Small track wheels run between two plates on fixed axles. This part keeps each wheel centred and stops it rubbing; one sits at each end of every axle.

- The plates' inner faces are 44 mm apart, and the wheel between them is 36 mm wide.
- The axle is 12 mm in diameter.
- The wheel's ball bearings lie flush with its sides. Their inner rings measure 12 to 17 mm across, and only these may be touched.
- On most axles a screw clamps plate, spacer and inner ring together with up to 6 kN.
- Wet and muddy surroundings.
- 600 a year.

The gap left on each side is (44 − 36) / 2 = 4 mm, so that is the length. A 12 mm reamed bore slides on the axle. The outside is 16 mm, which stays within the bearing's 17 mm inner ring, so the turning parts aren't touched.

Edges chamfered by 0.3 mm leave a contact face from 12.6 to 15.4 mm, or 62 mm². At 6 kN the pressure is 6,000 / 62 = 97 MPa. Aluminium 6061-T6 yields at about 275, so steel isn't needed, and black anodising protects it from the wet.

It is drilled and reamed on the end of a bar and parted off. At 600 a year that is quick work on a lathe and needs no tool of its own.

The model, in build123d:

```python
"""Axle spacer."""

from functools import cache
from build123d import *

BEARINGS = {"6001": (12, 28, 8), "6204": (20, 47, 14), "6205": (25, 52, 15), "6805": (25, 37, 7), "6806": (30, 42, 7), "6810": (50, 65, 7), "6811": (55, 72, 9)}
FLIPPER_WHEEL_W, FLIPPER_GAP = 36, 44


def section(*points):
    """Half of an axial section, from (diameter, z) corners."""
    with BuildSketch(Plane.XZ) as half:
        Polygon(*[(d / 2, z) for d, z in points], align=None)
    return half.sketch


def stepped(outside, inside=(), start=0, edge=0.5):
    """Half section of a turned piece from rows of (diameter, z where it ends), with its outer corners chamfered."""

    def run(rows):
        starts = [start] + [z for _, z in rows]
        return [Vector(d / 2, z) for (d, z1), z0 in zip(rows, starts) for z in (z0, z1)]

    loop = run(outside) + run(inside or [(0, outside[-1][1])])[::-1]
    points = []
    for before, at, after in zip(loop[-1:] + loop[:-1], loop, loop[1:] + loop[:1]):
        come, go = at - before, after - at
        size = min(edge, round(0.3 * min(come.length, go.length), 1))
        outer_corner = at.X > 0 and size > 0.1 and come.cross(go).Z > 0
        points += [at - come.normalized() * size, at + go.normalized() * size] if outer_corner else [at]
    return section(*[(2 * p.X, p.Y) for p in points])


def spacer(diameter, bore, length):
    with BuildPart() as tube:
        revolve(stepped([(diameter, length)], [(bore, length)], edge=0.3))
    return tube.part


AXLE_D, AXLE_SEAT_D, AXLE_SEAT = BEARINGS["6001"]
WHEEL_HALF = FLIPPER_WHEEL_W / 2


@cache
def make_axle_spacer():
    return spacer(16, AXLE_D, FLIPPER_GAP / 2 - WHEEL_HALF)


result = make_axle_spacer()
```
